- Pushes a host cage's spring tongue off the fixed latch post of a pluggable module.
- Datum: x rearward from the stop face, z up from the shell's underside; all centred sideways; mm.
- Drive: a 0.8 wire crank touches it at x -14.75 and pushes it 1.91 rearward. The wire's centre moves between z -2.1 and -2.8.
- Guide: tunnel 5.8 wide, z -1.75 to -0.05, x -10.4 to -3.8, narrowing rearward by 0.06 a side.
- Return spring: 1.4 outside, 0.22 wire, 8.7 free, 0.83 N/mm, at z -0.9. Its rear seat is a fixed block 1.4 wide, x -4.3 to -2.6, with a pip in front for the end coil, 1.0 tapering to 0.7 over 0.8. Wanted: about 1.4 N at rest. The spring must hold the slider in before the module is closed.
- Post: 2.65 wide, 0.5 high, front face at x 2.5.
- The tongue must go down more than 0.5.
- 200,000 a year.

A fork does the job: it straddles the spring and its fixed seat, then the post. The shape parts into two plain halves, so it is die cast in zinc and nickel plated.

At 5.5 mm wide and 1.4 mm thick it has 0.15 mm of play all round at the tunnel's mouth and 0.09 mm at its rear end. The two tines are 1.0 mm wide and 3.5 mm apart. That leaves 0.42 mm each side of the post, more than the slider can shift. Their 45 degree wedges drop 1.15 mm, over twice the post's height, and wait with their tips at x 0.8, short of the post.

The spring's slot is 1.7 mm wide. It starts at x -11.3, which fits the spring at 7.0 mm and gives 1.7 x 0.83 = 1.4 N. A pip there grips the end coil. A plain taper from 1.0 to 0.7 mm would not: at the middle of the first wire, 0.11 mm from its root, it would be 0.96 mm thick, just the spring's bore. So the pip is 1.05 mm thick and parallel for its first 0.3 mm, 0.09 mm over the bore, then tapers to 0.7 mm to let the coil on. The fixed seat's pip has that plain taper, and the spring would slip off it and let the slider out during assembly. Its designer is therefore asked for the same pip as here: 1.05 mm thick and parallel for 0.3 mm, then tapering to 0.7 mm at 0.8 mm.

In front, a beak 1.0 mm wide reaches down to z -3.1, so the crank stays on its face throughout. Behind it a heel meets the tunnel's mouth 0.1 mm past full stroke.

The part in CadQuery (millimetres):

```python
"""Slider."""

import cadquery as cq
from math import radians, sin

POST_X = 2.5
TINE_TIP = POST_X - 1.7
PLAY = 0.05
CHIN_Z = -0.7
BELLY_Z = -2.5
PIVOT_X = -14.45
SWING = 90
WIRE_D = 0.8
CRANK_R = 1.4
CRANK_LEAN = 30
STROKE = CRANK_R * (sin(radians(CRANK_LEAN)) + sin(radians(SWING - CRANK_LEAN)))
RUN, GUIDE_PLAY, GUIDE_W = 0.1, 0.15, 5.8
TUNNEL_X = -10.4
TUNNEL_Z = -0.9
TUNNEL_H = 1.7
BEAK_X, BEAK_W, BEAK_Z, BEAK_TOP = PIVOT_X - CRANK_R * sin(radians(CRANK_LEAN)) + WIRE_D / 2, 1.0, -3.1, -1.8
TUNNEL_FLOOR, TUNNEL_ROOF = TUNNEL_Z - TUNNEL_H / 2, TUNNEL_Z + TUNNEL_H / 2
SLIDER_LOW, SLIDER_TOP, SLIDER_W = TUNNEL_FLOOR + GUIDE_PLAY, TUNNEL_ROOF - GUIDE_PLAY, GUIDE_W - 2 * GUIDE_PLAY
HEEL_X, HEEL_T = TUNNEL_X - STROKE - RUN, 0.8
HEAD_X = HEEL_X - HEEL_T
PRONG_X, TINE_X, TINE_TOP, TINE_T, TINE_GAP, TINE_LAND = -3.0, -1.8, TUNNEL_ROOF - PLAY, 1.25, 3.5, 0.1
SPRING_X = -11.3
SPRING_D = 1.4
PIP_D, PIP_LAND, PIP_TIP_D, PIP_L = 1.05, 0.3, 0.7, 0.8  # the spring's end coil grips the parallel root; the taper lets it on


def prism(points, depth):
    """An outline on XZ, extruded by depth to both sides."""
    return cq.Workplane("XZ").polyline(points).close().extrude(depth, both=True)


def mirrored(half):
    """A whole outline from its half on +y."""
    return half + [(x, -y) for x, y in reversed(half) if y]


slot, tine_low = SPRING_D / 2 + GUIDE_PLAY, TINE_TOP - TINE_T

# Fork, with a slot for the spring; its tines run close under the roof
slider = (
    cq.Workplane("XY", origin=(0, 0, SLIDER_LOW))
    .polyline(mirrored([
        (HEAD_X, SLIDER_W / 2), (TINE_TIP, SLIDER_W / 2), (TINE_TIP, TINE_GAP / 2), (TINE_X, TINE_GAP / 2),
        (PRONG_X, slot), (SPRING_X, slot)]))
    .close()
    .extrude(TINE_TOP - SLIDER_LOW)
)
slider = slider.cut(prism(
    [(HEAD_X, SLIDER_TOP), (PRONG_X, SLIDER_TOP), (TINE_X, TINE_TOP), (HEAD_X, TINE_TOP)], SLIDER_W))

# A pip that grips one end of the return spring
pip = (
    cq.Workplane("XZ", origin=(SPRING_X, 0, TUNNEL_Z))
    .polyline([(0, 0), (0, PIP_D / 2), (PIP_LAND, PIP_D / 2), (PIP_L, PIP_TIP_D / 2), (PIP_L, 0)])
    .close()
    .revolve(360, (0, 0), (1, 0))
)
slider = slider.union(pip)

# 45 degree wedges that push the cage's tongue off the post
slider = slider.cut(prism(
    [(PRONG_X, SLIDER_LOW), (TINE_TIP, SLIDER_LOW), (TINE_TIP, TINE_TOP - TINE_LAND),
     (TINE_TIP - TINE_T + TINE_LAND, tine_low), (TINE_X, tine_low)], SLIDER_W))

# Beak that the crank pushes, sloped so that the crank cams it back at fitting; the heel ends any overtravel
heel = (
    cq.Workplane("XY", origin=((HEAD_X + HEEL_X) / 2, 0, BELLY_Z))
    .rect(HEEL_T, SLIDER_W)
    .extrude(SLIDER_LOW - BELLY_Z)
)
beak = prism(
    [(BEAK_X, BEAK_Z), (HEAD_X, BEAK_Z), (HEEL_X, BELLY_Z), (HEAD_X, CHIN_Z), (BEAK_X, BEAK_TOP)], BEAK_W / 2)
slider = slider.union(heel).union(beak)

result = slider
```
